- Supports the back of a ukulele at its widest part and holds it to a slight arch.
- Position: across the body, centred 61 mm from the tail.
- The back's inner face is arched across at about 4,600 mm radius; the back itself is a flat 1.8 mm board until it is glued on.
- Sides' inner faces: 80.3 mm from the centreline at the closest point.
- Ends sit in notches 5.1 mm wide in 3 mm linings, with the floor 3 mm from the back's inner face.
- Load: 50 N anywhere along it, when the player's chest presses on the back.
- Annual need: 40, for an instrument that should weigh under 400 g.

This brace decides the shape of the back, so its glue face is routed to the arch: the ends lie 0.7 mm below the middle over a length of 160.2 mm. The flat board is then sprung onto it.

I take quartersawn spruce with the grain lengthwise, 5 mm wide for the notches and 10 mm high in the middle. There, 50 N gives 50 × 160/4/(5 × 10²/6) = 24 MPa. The ends are 3 mm high to suit the notches, with a hollow of 40 mm radius leading down to them. The weak place is about 11 mm from the end, where the hollow leaves 3.6 mm: 50 N right over it gives 50 × 11 × 149/160/(5 × 3.6²/6) = 47 MPa. Clear spruce breaks at about 70 MPa, so this needs a load test. The brace stops 0.2 mm short of each side.

The part in FreeCAD (millimetres):

```python
"""Lower back brace, lying on its side. The origin is the middle of its glue face, and Y points into the body."""

from math import copysign, cos, radians, sin, sqrt, tan

import FreeCAD as App
import Part
from FreeCAD import Vector

BOUTS = [(146, 11), (62, 97), (159, 18), (28, -63), (138, 10), (47, 101), (185, 6)]
TAIL_FLAT = 4
TAIL_DEPTH, BACK_SLOPE, ARCH_R = 57, 1.7, 4600
SIDE_T = 1.5
BRACE_W, BRACE_H, BRACE_END, BRACE_TUCK, SCALLOP, SCALLOP_R = 5, 10, 3, 5, 22, 40
BACK_BRACES = (144, 61)
BRACE_PLAY = 0.2


def rim_at(y, inset):
    """The X at which the rim crosses y."""
    end_x, end_y, heading = TAIL_FLAT, inset, 0
    for radius, angle in BOUTS:
        r = copysign(radius, angle) - inset  # negative where the rim curves outward
        center_x, center_y = end_x - r * sin(heading), end_y + r * cos(heading)
        heading += radians(angle)
        end_x, end_y = center_x + r * sin(heading), center_y - r * cos(heading)
        if y <= end_y:
            return center_x + copysign(sqrt(r**2 - (y - center_y) ** 2), r)
    raise ValueError("y is beyond the neck end of the rim")


def depth_at(x, y):
    """Z of the back's outer face."""
    return TAIL_DEPTH - y * tan(radians(BACK_SLOPE)) - ARCH_R + sqrt(ARCH_R**2 - x**2)


def brace_end(y, arched):
    """The half length of the brace at y, and how far the arch falls to its end."""
    half = min(rim_at(y + s * BRACE_W / 2, SIDE_T) for s in (-1, 0, 1)) - BRACE_PLAY
    return half, depth_at(0, y) - depth_at(half, y) if arched else 0


y = BACK_BRACES[1]
arched = True

half, rise = brace_end(y, arched)
tuck = half - BRACE_TUCK
z = -BRACE_W / 2

# Right half of the outline, from the glue face up to the top
foot = Vector(half, rise, z)
tip = Vector(half, rise + BRACE_END, z)
low = Vector(tuck, rise + BRACE_END, z)
high = Vector(tuck - SCALLOP, BRACE_H, z)

# The scallop is hollow: its middle lies below the chord
chord = high - low
sagitta = SCALLOP_R - sqrt(SCALLOP_R**2 - (chord.Length / 2) ** 2)
middle = (low + high) * 0.5 + Vector(-chord.y, chord.x, 0) * (sagitta / chord.Length)

foot_l, tip_l, low_l, middle_l, high_l = [
    Vector(-p.x, p.y, p.z) for p in (foot, tip, low, middle, high)
]

if arched:
    glue_edge = Part.Arc(foot_l, Vector(0, 0, z), foot)
else:
    glue_edge = Part.LineSegment(foot_l, foot)

outline = [
    glue_edge,
    Part.LineSegment(foot, tip),
    Part.LineSegment(tip, low),
    Part.Arc(low, middle, high),
    Part.LineSegment(high, high_l),
    Part.Arc(high_l, middle_l, low_l),
    Part.LineSegment(low_l, tip_l),
    Part.LineSegment(tip_l, foot_l),
]
profile = Part.Face(Part.Wire([curve.toShape() for curve in outline]))

result = profile.extrude(Vector(0, 0, BRACE_W))
Part.show(result)
```
